An operator in gloves sets and releases the vacuum in a sample tank, up to 68 kPa below atmosphere, by letting in air with this part, which must shut fully, open within two turns and stay where it is left. It works in a plastic valve body that has, measured inward from its end face, a 9.1 mm bore to 7.5 mm, an M8 x 1 thread from there to 20 mm with a 7 mm core, and a 60° seat that starts 6 mm wide at 21.5 mm and narrows to a 4 mm bore; a 3 mm air vent opens just outside the seat, and a 6.5 x 1.5 mm O-ring is to brake the turning. Shutting takes up to 150 N mm, the inner end meets water, alcohols and acetonitrile, and 500 are needed a year.

The knob is a needle valve and its own handle, turned from acetal rod. Shank, thread and cone are cut in one chucking, so the cone runs true to the thread.

A 6.4 mm pin ends in a 60° cone that narrows to 3 mm, so it covers the whole seat from 6 down to 4 mm. When the cone seats, the head is still 1 mm off the body; the seat stops the knob, not the head. Two turns lift the cone by 2 mm and open a gap of 2 x sin 30° = 1 mm all round.

The O-ring lies in a groove 2 mm wide and 6.5 mm in diameter. In the 9.1 mm bore it has 1.3 mm for its 1.5 mm cord, a squeeze of 13%, which holds the setting. It stays in the bore at two turns open, where 9 mm of thread is still engaged.

The head is 24 mm across and 9 mm thick. Shutting then takes 150 / 24 = 6 N from each of two opposite fingers.

The part in build123d (millimetres):

```python
"""Bleed knob. z = 0 is the underside of the head, 1 mm outside the valve body's end face when shut; z points outward."""

from math import radians, tan
from build123d import *

BREAK = 0.5  # chamfer of turned pieces
VALVE_L = 53  # from the valve body's inner face to its end face
SMALL_D = 8
SEAT_AT = 31.5  # the seat's mouth from that inner face, so 21.5 in from the end face
SEAT_MOUTH = 6
SEAT_ANGLE = 60
KNOB_D = 24
KNOB_H = 9
KNOB_GAP = 1
SHANK_D, SHANK_L, RING_AT, RING_W, KNOB_RING = 8.8, 6.5, 3.5, 2, 6.5  # the ring only brakes the knob
KNOB_THREAD, PIN_D, PIN_TIP_D = 13, 6.4, 3
KNOB_THREAD_END = SHANK_L + KNOB_THREAD
SEAT_SLOPE = 2 * tan(radians(SEAT_ANGLE / 2))
KNOB_SEAT = SEAT_AT - VALVE_L - KNOB_GAP  # where the seat's mouth lies on the shut knob
PIN_CONE, PIN_TIP = (KNOB_SEAT + (d - SEAT_MOUTH) / SEAT_SLOPE for d in (PIN_D, PIN_TIP_D))


def rod(d, z0, z1, mode=Mode.ADD):
    """A cylinder on the z axis of the piece being built."""
    with Locations((0, 0, (z0 + z1) / 2)):
        Cylinder(d / 2, abs(z1 - z0), mode=mode)


def taper(d0, z0, z1, slope, mode=Mode.ADD):
    """A cone of diameter d0 at z0 that grows by slope a mm toward z1."""
    ends = [d0 / 2, (d0 + slope * abs(z1 - z0)) / 2]
    with Locations((0, 0, (z0 + z1) / 2)):
        Cone(*(ends if z1 > z0 else ends[::-1]), abs(z1 - z0), mode=mode)


def ends(part, which):
    """The edges at the lowest (0) or highest (-1) end."""
    return part.edges().group_by(Axis.Z)[which]


with BuildPart() as knob:
    rod(KNOB_D, 0, KNOB_H)
    chamfer(knob.edges().filter_by(GeomType.CIRCLE), BREAK)
    rod(SHANK_D, 0, -RING_AT)
    rod(KNOB_RING, -RING_AT, -RING_AT - RING_W)
    rod(SHANK_D, -RING_AT - RING_W, -SHANK_L)
    rod(SMALL_D, -SHANK_L, -KNOB_THREAD_END)
    chamfer(ends(knob, 0), BREAK)
    rod(PIN_D, -KNOB_THREAD_END, PIN_CONE)
    taper(PIN_D, PIN_CONE, PIN_TIP, -SEAT_SLOPE)

result = knob.part
```
